This plate breaks up the arc when a pole of a 690 V breaker opens, with up to 80 kA. Fourteen stand in a row in each of three chutes, 6 mm apart, so we need 126,000 a year.

Heights count from the ledge on which the chute stands, widths from the pole's middle.

- Two insulating cheeks, 2 thick, have their inner faces at 37.5 on either side. For each plate, each cheek has two slots 2.65 wide and 10.15 high, centred at heights 20 and 52.
- Outside the cheeks the chamber wall leaves 1.1.
- An insulating baffle lies across the row at height 65.
- The arc comes up through a throat 67 wide that ends at the ledge. The contacts stay 5 below it.

There is no blow-out coil, so the plates must draw the arc in by themselves. They must stay tight through years of hard switching shocks.

With no coil, the plate itself has to pull the arc up. Magnetic sheet does that: a current in a notch is drawn toward the notch's closed end. So I use mild steel with an inverted V, about 63 wide at its mouth and 24 deep, which nearly spans the 67 throat.

Sheet 2.5 thick fits the 2.65 slots and leaves 3.5 between plates. Each gap costs the arc its own electrode voltage, roughly 20 V, so 13 gaps add about 260 V before the arc columns count.

The top edge meets the baffle at 65, which closes the way over the plates. The straight sides set the cheeks 75 apart. Two tabs a side pass through the slots, and their ends are spread to 11.2, so the plate can't work loose. They stand out 0.8 of the 1.1 available.

At 126,000 a year a blanking die is clearly worth it. Both halves are alike, so a plate fits either way round. Nickel, 8 µm, protects it from rust.

The part in CadQuery (millimetres):

```python
"""Splitter. The ledge on which the chute stands lies at z = 268."""

import cadquery as cq

SPLITTER_T = 2.5
SPLITTER_TAB_ZS = (288, 320)
CHUTE_X, CHUTE_T, TAB_W = 37.5, 2, 10
DEION_Z = 333

side = [(4, 296), (31, 272), (CHUTE_X, 272), (CHUTE_X, DEION_Z)]
piece = (
    cq.Workplane("XZ")
    .polyline([*side, *[(-x, z) for x, z in side[::-1]]])
    .close()
    .extrude(SPLITTER_T / 2, both=True)
)
piece = piece.edges("|Y and (<X or >X)").fillet(1)
piece = piece.edges("|Y").filter(lambda e: abs(abs(e.Center().x) - 4) < 0.01).fillet(3)
piece = piece.edges("|Y").filter(lambda e: abs(abs(e.Center().x) - 31) < 0.01).fillet(2)

# Up the plate's edges: tabs through the chute's cheeks, with their ends spread
out = CHUTE_X + CHUTE_T
tabs = (
    cq.Workplane("XZ")
    .pushPoints([(s * (CHUTE_X + CHUTE_T / 2), z) for s in (-1, 1) for z in SPLITTER_TAB_ZS])
    .rect(CHUTE_T, TAB_W)
    .extrude(SPLITTER_T / 2, both=True)
)
ends = (
    cq.Workplane("XZ")
    .pushPoints([(s * (out + 0.8 / 2), z) for s in (-1, 1) for z in SPLITTER_TAB_ZS])
    .rect(0.8, TAB_W + 2 * 0.6)
    .extrude(SPLITTER_T / 2, both=True)
)

result = piece.union(tabs).union(ends)
```
